Block that joins a folding drone arm to its frame. Heights are from the lower plate, distances from the hinge pin's axis.

- Plates 35 mm apart, each with four M3 holes 15 and 26 mm inboard, 17 mm either side of centre.
- Pin: level, across the arm, 27.5 mm up. It is 5 mm across, but 9 mm from 11 mm off centre outward on one side. There its 13 mm flange, with flats 9.9 mm apart, starts 18.5 mm off centre and mustn't turn. Its nut's washer bears 21 mm off centre on the other side.
- Arm tongue: 22 mm wide; stops 7 mm inboard, both open and folded up. With the arm open, its sleeve starts 17.7 mm outboard. On the side of the pin's nut a 10 mm friction washer stands 0.5 mm out of the tongue, and the pin's springs press it on the block with 1950 N.
- Lock: 6.34 mm shank directly below the pin, 8 mm up, entering from either side into a clinch nut for a 6.4 mm hole. It pushes outboard with 618 N each side. On the nut's side its full shank ends 17 mm off centre.
- Leads: bush for a 14 mm hole, 6 mm long, 17.5 mm up.
- Outdoors; 1,800 a year.

A fork, bores and threads in one piece, loaded with 618 N per side and squeezed with 1950 N at the pin, call for metal, so the block is milled from 6061 and anodised.

A 23 mm fork takes the tongue with its washer and leaves cheeks 9.5 mm thick. The nose ends 8 mm outboard, clear of the sleeve, with 4.8 mm of metal beyond the lock's bore. The lock's full shank bears on only 5.5 mm of the nut's cheek, so shear-out there is 618 / (2 x 4.8 x 5.5), about 12 MPa. Both cheeks are bored 6.4 mm, so either can hold the clinch nut and one block serves every corner.

A 6 mm wall closes the fork 7 mm inboard. It stops the arm at both ends of its travel and holds the bush. Behind it a 26 mm pocket saves weight and gives the leads room, leaving 8 mm limbs for the blind M3 threads from above and below.

One cheek is bored 9 mm for the pin's thick end. A slot 10 mm wide and 3 mm deep, open at the nose, holds its flats.

The part in build123d (millimetres):

```python
"""Hinge root."""

from build123d import *

PITCH = {3: 0.5, 4: 0.7, 5: 0.8, 6: 1}
TAP_DEPTH, TAP_DRILLED = 9, 11  # blind M3 holes
GAP = 35
PIN_UP = 27.5
ROOT_W, FORK_W, ROOT_POCKET_W, ROOT_BACK, ROOT_NOSE, ROOT_NOSE_R = 42, 23, 26, -30, 8, 6
SHOULDER, ROOT_WALL, ROOT_WAY = 7, 6, 14  # the wall stops the arm open and folded
ROOT_SCREWS = [(x, y) for x in (-26, -15) for y in (-17, 17)]
PIN_D = 5
PIN_HEAD = (9, 2)
KEY_W = 10
KEY_DEPTH = 3
KEY_BACK = 4.5
LOCK_BORE = 6.4
LOCK_UP = 8
CUT = Mode.SUBTRACT


def both_sides(half):
    return [*((x, -y) for x, y in half), *half[::-1]]


def half_section(points, plane=Plane.XZ):
    with BuildSketch(plane) as section:
        Polygon(*points, align=None)
    return section.sketch


FLIP, TO_X, TO_Y = Rot(180, 0, 0), Rot(0, 90, 0), Rot(-90, 0, 0)


def root_side():
    with BuildSketch() as side:
        with Locations((ROOT_BACK, 0)):
            Rectangle(ROOT_NOSE - ROOT_BACK, GAP, align=Align.MIN)
        fillet(side.vertices().group_by(Axis.X)[-1], ROOT_NOSE_R)
    return side.sketch


FORK_LEAD_IN = 1


def key_slot():
    """It holds the flats of the pin, and is open toward the nose."""
    with BuildSketch() as slot:
        with Locations(((ROOT_NOSE - KEY_BACK) / 2, PIN_UP)):
            SlotCenterToCenter(ROOT_NOSE + KEY_BACK, KEY_W)
    return slot.sketch


def tapped_hole(d, depth, drilled):
    core = (d - PITCH[d]) / 2
    with BuildPart() as hole:
        revolve(half_section([(0, 0), (d / 2, 0), (d / 2, -depth), (core, -depth), (core, -drilled), (0, -drilled - 0.6 * core)]), Axis.Z)
    return hole.part


with BuildPart() as root:
    extrude(Plane.XZ * root_side(), ROOT_W / 2, both=True)
    with Locations((-SHOULDER, 0, 0)):
        Box(GAP, FORK_W, GAP, align=(Align.MIN, Align.CENTER, Align.MIN), mode=CUT)
    with BuildSketch():
        Polygon(*both_sides([(ROOT_NOSE - FORK_LEAD_IN, FORK_W / 2), (ROOT_NOSE, FORK_W / 2 + FORK_LEAD_IN)]), align=None)
    extrude(amount=GAP, mode=CUT)
    with Locations((-SHOULDER - ROOT_WALL, 0, 0)):
        Box(GAP, ROOT_POCKET_W, GAP, align=(Align.MAX, Align.CENTER, Align.MIN), mode=CUT)
    with Locations(Pos(0, 0, GAP / 2) * TO_X):
        Hole(ROOT_WAY / 2)
    with Locations(Pos(0, 0, LOCK_UP) * TO_Y):  # either cheek takes the clinch nut, so the lock goes in from either side
        Hole(LOCK_BORE / 2)
    with Locations(Pos(0, ROOT_W / 2, PIN_UP) * TO_Y):
        CounterBoreHole(PIN_D / 2, PIN_HEAD[0] / 2, ROOT_W / 2)
    extrude(Plane.XZ.offset(-ROOT_W / 2) * key_slot(), KEY_DEPTH, mode=CUT)
    with Locations(*(Pos(x, y, GAP) for x, y in ROOT_SCREWS), *(Pos(x, y, 0) * FLIP for x, y in ROOT_SCREWS)):
        add(tapped_hole(3, TAP_DEPTH, TAP_DRILLED), mode=CUT)

result = root.part
```
